The sliding member of a telescoping pole carries a loudspeaker of 150 N; 20,000 are made a year, in black. Distances count down from its upper end, on which the stand's head rests. The head's socket has a bore of 20.6 mm and covers the first 50 mm. A nylon collet with a bore of 19.92 mm clamps it outside and must not be scratched by it. At full height the collet's lower face lies at 439.5 mm. At the lowest setting the pole's floor lies at 759 mm and stops the tube. Four nylon half shells, 30 mm long, each with a 5.7 mm peg at mid-length, are carried in two pairs: one stops the tube against the collet, the other guides its lower end in a 22.6 mm bore. A 27 N push on the loudspeaker bends the tube with 16 N m at the collet.

Socket and collet call for a 20 mm outside, and the lower stop for a length of 759 mm. I take stock mild steel tube with a 1.5 mm wall, sawn, drilled and powder coated.

Two cross holes of 6 mm hold the pegs and leave room for the coat. The upper one lies 454.5 mm down, which puts the top of its shells level with the collet's face at full height. The lower one is 20 mm from the bottom end, so the guided length is as long as it can usefully be: 300 mm from the collet's lower face to the middle of the lower shells.

The upper holes sit close below the collet, where the bending is nearly at its peak. They cut the section modulus from 375 to about 220 mm³, so 16 N m gives 73 MPa at most. The steel yields at 235 MPa.

The model, in CadQuery:

```python
"""Inner tube. Origin on its axis at the lower end, z upwards; the brief counts down from the upper end."""

import cadquery as cq

TALLEST = 1220
BASE_Z = 26  # room under the base
BASE_H = 22
SEAT_DEEP = 1.5
FOOT_H = 8.5
FOOT_SPIGOT = 12  # inside the outer tube; its top is the pole's floor
OUTER_L = 664
INNER_D, INNER_WALL = 20, 1.5
FINGER_GAP = 30  # left between socket and collar when the inner tube stands on the foot
SHELL_L = 30
SHELL_FROM = 5
PEG_HOLE = 6
COLLAR_H = 45
COLLAR_WALL = 2.5
BUSH_SEAT = 18
COLLET_H = 19
RING_T = 1.5
HEAD_Z = 938  # underside of the saddle
SOCKET_L = 50
SLEEVE = 20
SLEEVE_WALL = 1.5
SADDLE_T = 4
ARM = 16
JAW_H = 35
FOOT_Z = BASE_Z + BASE_H - SEAT_DEEP
COLLAR_Z = FOOT_Z + FOOT_H + OUTER_L - BUSH_SEAT
ROOF_AT = COLLAR_H - COLLAR_WALL
RING_AT = ROOF_AT - RING_T
COLLET_AT = RING_AT - COLLET_H
SLEEVE_Z = HEAD_Z + SADDLE_T + SLEEVE / 2
ARM_Z = SLEEVE_Z + (SLEEVE - ARM) / 2 - SLEEVE_WALL  # locked: the stud presses the arm against the sleeve's roof
HEIGHT = ARM_Z + ARM / 2 + JAW_H
RISE = TALLEST - HEIGHT
DROP = HEAD_Z - SOCKET_L - COLLAR_Z - COLLAR_H - FINGER_GAP
INNER_Z = FOOT_Z + FOOT_H + FOOT_SPIGOT + DROP
INNER_L = HEAD_Z - INNER_Z
PEGS = [SHELL_FROM + SHELL_L / 2, COLLAR_Z + COLLET_AT - RISE - INNER_Z - SHELL_L / 2]


def make_ring(outside, bore, height):
    return cq.Workplane("XY").circle(outside / 2).circle(bore / 2).extrude(height)


tube = (
    make_ring(INNER_D, INNER_D - 2 * INNER_WALL, INNER_L)
    .copyWorkplane(cq.Workplane("YZ"))
    .pushPoints([(0, z) for z in PEGS])
    .circle(PEG_HOLE / 2)
    .extrude(INNER_D, both=True, combine="cut")
)

result = tube
```
